Cables for a robot arm hang through a steel sleeve in its turning column. The sleeve turns ±165° round them, all day, and they must never rub on steel, neither in the bore nor at either end. Design what protects them.

Heights count from the top of the sleeve's flange. The bore is 108 mm, with a 5 mm chamfer at the top, and ends 258 mm below. The flange is 156 mm across. On its 140 mm circle stand four screw heads, 10 mm across and 6 high, at 45° to the x axis, and two M4 threads lie on that axis. Below the sleeve there is free space for at least 30 mm.

Keep a clear passage of 85 mm. Indoors, some oil mist. 1,200 a year.

The part has to be smooth, cover both rims and leave 85 mm free. HDPE slides well on cable jackets and shrugs off oil mist. At 1,200 a year an injection mould is reasonable, and it gives flange, tube and rounded mouth in one piece.

The wall is 3.5 mm throughout. The tube starts 0.4 mm a side inside the 108 mm bore and narrows downward by 0.6°, so that it leaves the mould and slips into the sleeve. Its narrowest passage is 94.5 mm.

It is 272 mm long and so stands 14 mm out of the sleeve's lower end, where its own rounded rim meets the cables. At the top the inside turns outward on a radius of 8.5 mm, and the outside follows the sleeve's chamfer with 5 mm.

The 160 mm flange covers the steel one. Four 12 mm holes clear the screw heads, and two of 4.5 mm take M4 screws.

CAD program (build123d, mm):

```python
"""Cable liner."""

import math
from typing import NamedTuple
from build123d import *

class Drilling(NamedTuple):
    """Holes d across. With tap, the thread's length, d is the thread; sink is a counterbore (diameter, depth)."""
    at: list
    way: tuple
    d: float
    depth: float
    tap: float = 0
    sink: tuple = ()
    pitch: float = 0
    ream: bool = False
    point: float = 0


CLEAR = {3: 3.4, 4: 4.5, 5: 5.5, 6: 6.6, 8: 9, 10: 11, 12: 13.5, 16: 17.5, 20: 24}
FORE = (1, 0, 0)
LEFT = (0, 1, 0)
UP = (0, 0, 1)
SLEEVE_BORE = 108
SLEEVE_FLANGE = 156
SLEEVE_RIM = 6
SLEEVE_CIRCLE = 140
LINER_WALL, LINER_LONG, LINER_MOUTH = 3.5, 272, 8.5  # the liner covers the sleeve's bore and both its rims


def polar(r, angle):
    return r * math.cos(math.radians(angle)), r * math.sin(math.radians(angle))


def ring(centre, way, circle, count, start=None):
    """Even places on a bolt circle about z or y; they straddle the x axis unless start is given."""
    x, y, z = centre
    spots = [polar(circle / 2, (180 / count if start is None else start) + 360 * k / count) for k in range(count)]
    return [(x + u, y + v, z) if way[2] else (x + u, y, z + v) for u, v in spots]


SLEEVE_CUTS = {"screws": Drilling(ring((0, 0, SLEEVE_RIM), UP, SLEEVE_CIRCLE, 4), UP, CLEAR[6], SLEEVE_RIM + 1),
               "liner": Drilling(ring((0, 0, SLEEVE_RIM), UP, SLEEVE_CIRCLE, 2, 0), UP, 4, SLEEVE_RIM + 3, tap=SLEEVE_RIM + 2)}


def turned(profile, at=(0, 0, 0), way=UP):
    """A profile of (radius, height), or (radius, height, corner radius), revolved about way."""
    with BuildPart() as body:
        revolve(section(profile), Axis.Z)
    return body.part if (at, way) == ((0, 0, 0), UP) else body.part.moved(toward(at, way))


def section(profile):
    face = Face(Wire.make_polygon([(r, 0, z) for r, z, *_ in profile]))
    for r, z, corner in [p for p in profile if len(p) == 3]:
        face = face.fillet_2d(corner, [face.vertices().sort_by_distance((r, 0, z))[0]])
    return face


def toward(at, way, across=None):
    """A place whose z is way; its x is forward, up or to the left unless given."""
    return Plane(origin=at, x_dir=across or (FORE if not way[0] else LEFT if way[2] else UP), z_dir=way).location


def cable_liner_profile():
    """z = 0 lies on the sleeve's flange. The tube narrows downward by its draft, and ends in a round rim."""
    top, flange = SLEEVE_BORE / 2 - 0.4, SLEEVE_FLANGE / 2 + 2
    end = top - LINER_LONG * math.tan(math.radians(0.6))
    return [(end - LINER_WALL, -LINER_LONG, 1.5), (end, -LINER_LONG, 1.5), (top, 0, LINER_MOUTH - LINER_WALL), (flange, 0), (flange - 0.1, LINER_WALL), (top - LINER_WALL, LINER_WALL, LINER_MOUTH)]


with BuildPart() as liner:
    add(turned(cable_liner_profile()))
    for name, d in (("screws", 12), ("liner", CLEAR[4])):
        with Locations(*[(x, y, LINER_WALL) for x, y, _ in SLEEVE_CUTS[name].at]):
            Hole(d / 2, LINER_WALL)

result = liner.part
```
